This cover closes one arm of a turret's yoke, over the belt that tilts the head. Take x outward from the pan axis and z up from the tilt axis.

- It meets the arm at x = 42, on foam, and carries on the arm's outline: a drum of 33.6 mm radius round the tilt axis, running down to a round foot of 71.5 mm radius at z = -138.
- Three M3 bosses end at x = 48, at (y, z) = (0, -44) and (±36.5, -110). The lower two have 6 mm pilots, 3 mm long.
- Inside: a pulley with screws, 47 mm across, out to x = 61.5; a second at z = -104, 15 mm across, out to x = 62.
- A cap with a 53.4 mm spigot is bonded into the drum's end at x = 66.
- At the foot it presses a foam ring on the turntable down to z = -130. The turntable, 67 mm in radius, turns with the cover. Below it, up to z = -135, stands the fixed base's rim, 69.2 mm in radius, which the foot must pass round freely.
- Hosed down, often removed; 200 a year.

The shape is a deep, curved shell with columns inside. Investment casting gives a 2.5 mm wall and clean curves without a costly die, and A356 takes the knocks. Only the joint, holes and seats are milled; then it is powder coated, with the sockets and the columns' ends masked, as 0.1 mm of powder on each wall would take up all the play on the pilots.

Three columns, 10.8 mm thick, run in to the arm's bosses. They set the distance, so the foam is squeezed to a fixed gap whoever tightens the screws. The lower two have sockets of 6.2 mm over the 6 mm pilots, which place the cover before any screw is in. The screw heads sit in 7.6 mm pockets.

The drum tapers to 31.5 mm radius at its end, where a 54 mm opening takes the cap. At the foot a ledge with a sloped lead-in rides up on the foam ring, so the cover can be pushed on sideways without tearing it. The foot's lowest 4 mm are only about 1.5 mm thick, which leaves 0.8 mm of air round the base's rim.

The model, in CadQuery:

```python
"""Right cover. Here z counts from the turret's underside, and the tilt axis lies at z = 234."""

import math

import cadquery as cq

CLEAR = {3: 3.4, 4: 4.5, 6: 6.6}  # clearance holes, by thread
LEAD_IN = 0.5
SEAM_R = 71.5
SEAM_Z = 95
SEAM_GAP = 1
TABLE_D, TABLE_TOP, TABLE_PILOT = 134, 104, 4
REBATE_DEEP = 2
TABLE_GASKET_T = 3
TILT_Z = 234
SKIRT = [(SEAM_R, SEAM_Z + SEAM_GAP), (68.2, 165), (61.5, TILT_Z)]  # radius, height
SKIRT_BORE, SKIRT_STEP, LEDGE_R, LEDGE_T = 140, TABLE_TOP - TABLE_PILOT, 64, 3
ARM_IN, ARM_OUT, ARM_EDGE_R, ARM_BLEND = 37.5, 41, 3, 8
SCOOP_FRONT, SCOOP_BACK = (-23, 200, 62), (26, 215, 52)  # the arm's face, the height where it curves away, the radius
ARM_HUB_R, ARM_HUB_END = (34, 31.5), 66
COVER_WALL = 2.5
GASKET_GAP = 1
COVER_SCREWS, COVER_SEATS = [(0, 190), (-36.5, 124), (36.5, 124)], (58, 51, 51)
COVER_BOSS_X, COVER_COLUMN, COVER_SINK = 48, 10.8, 7.6
COVER_SOCKET = (6.2, 2.5)
CAP_BORE = 54


def yoke_side(wall=0):
    """The yoke seen along the tilt axis: scooped in front, a higher shoulder behind."""
    (front, front_z, front_r), (back, back_z, back_r) = SCOOP_FRONT, SCOOP_BACK
    low, far = SKIRT[0][1] - 10, max(front_r - front, back + back_r)
    front_mid = (front_r + wall) * math.sqrt(0.5)
    back_mid = (back_r + wall) * math.sqrt(0.5)
    return (
        cq.Workplane("YZ")
        .moveTo(back + back_r, back_z - back_r - wall)
        .lineTo(far, back_z - back_r - wall)
        .lineTo(far, low)
        .lineTo(front - front_r, low)
        .lineTo(front - front_r, front_z - front_r - wall)
        .threePointArc((front - front_r + front_mid, front_z - front_mid), (front + wall, front_z))
        .lineTo(front + wall, TILT_Z)
        .lineTo(back - wall, TILT_Z)
        .lineTo(back - wall, back_z)
        .threePointArc((back + back_r - back_mid, back_z - back_mid), (back + back_r, back_z - back_r - wall))
        .close()
    )


def arm_hub(end, wall):
    """The tapering drum at the top of the right arm, from the middle to that end."""
    slope = (ARM_HUB_R[0] - ARM_HUB_R[1]) / (ARM_HUB_END - ARM_IN)
    root = TILT_Z + ARM_HUB_R[0] + slope * ARM_IN - wall
    return (
        cq.Workplane("XZ")
        .polyline([(0, TILT_Z), (end, TILT_Z), (end, root - slope * end), (0, root)])
        .close()
        .revolve(360, (0, TILT_Z, 0), (1, TILT_Z, 0))
    )


def yoke_skin(wall=0):
    """The outside of the yoke's right half with its cover on; with a wall, the space inside that wall."""
    rim = [(r - wall, z) for r, z in SKIRT]
    arm = (
        yoke_side(wall)
        .extrude(SEAM_R + 1)
        .union(arm_hub(SEAM_R + 1, wall + 0.1))  # the blend runs out just under the drum
        .edges()
        .filter(lambda e: e.geomType() in ("HYPERBOLA", "BSPLINE"))
        .fillet(ARM_BLEND + wall)
    )
    skin = (
        cq.Workplane("XZ")
        .moveTo(*rim[0])
        .threePointArc(rim[1], rim[2])
        .lineTo(0, TILT_Z)
        .lineTo(0, rim[0][1])
        .close()
        .revolve(360, (0, 0, 0), (0, 1, 0))
        .intersect(arm)
    )
    if not wall:
        skin = (
            skin.edges()
            .filter(lambda e: e.geomType() == "BSPLINE" and e.positionAt(0.5).x > ARM_IN)
            .fillet(ARM_EDGE_R)
        )
    return skin.union(arm_hub(ARM_HUB_END - wall, wall))


def outward(x, y, z, diameter, length):
    """A cylinder that starts at a place on the right and points outward."""
    return cq.Workplane("YZ", origin=(x, y, z)).circle(diameter / 2).extrude(length)


def cover_room():
    """The inside of the right cover, with its three columns."""
    # a ledge with a lead-in rides up on the turntable's gasket
    room = yoke_skin(COVER_WALL).cut(
        cq.Workplane("XY", origin=(0, 0, SKIRT_STEP)).circle(SEAM_R).extrude(TABLE_PILOT + LEDGE_T)
    )
    for radius, top in ((SKIRT_BORE / 2, SKIRT_STEP), (TABLE_D / 2 + 0.4, TABLE_TOP), (LEDGE_R, TABLE_TOP + LEDGE_T + 1)):
        room = room.union(cq.Workplane("XY").circle(radius).extrude(top))
    lead_in = cq.Solid.makeCone(LEDGE_R + 0.8, LEDGE_R, TABLE_GASKET_T - REBATE_DEEP, cq.Vector(0, 0, TABLE_TOP))
    room = room.union(cq.Workplane(obj=lead_in))
    for k, (y, z) in enumerate(COVER_SCREWS):
        room = room.cut(outward(COVER_BOSS_X - COVER_SOCKET[1] * (k > 0), y, z, COVER_COLUMN, 30))
    return room


def cover_body():
    """The right cover as it is cast."""
    outside = cq.Workplane("YZ", origin=(ARM_OUT + GASKET_GAP, 0, 0)).rect(200, 600).extrude(100)
    body = (
        yoke_skin()
        .intersect(outside)
        .cut(cover_room())
        .copyWorkplane(cq.Workplane("YZ", origin=(ARM_HUB_END, 0, TILT_Z)))
        .cskHole(CAP_BORE, CAP_BORE + 2 * LEAD_IN, 90, COVER_WALL + 1)
    )
    for (y, z), seat in zip(COVER_SCREWS, COVER_SEATS):
        body = body.cut(outward(seat, y, z, COVER_SINK, 20))
    return body


def make_right_cover():
    cover = cover_body()
    for y, z in COVER_SCREWS:
        cover = cover.cut(outward(COVER_BOSS_X - 20, y, z, CLEAR[3], 40))
    for y, z in COVER_SCREWS[1:]:
        cover = cover.cut(outward(COVER_BOSS_X - COVER_SOCKET[1], y, z, *COVER_SOCKET))
    return cover


result = make_right_cover()
```
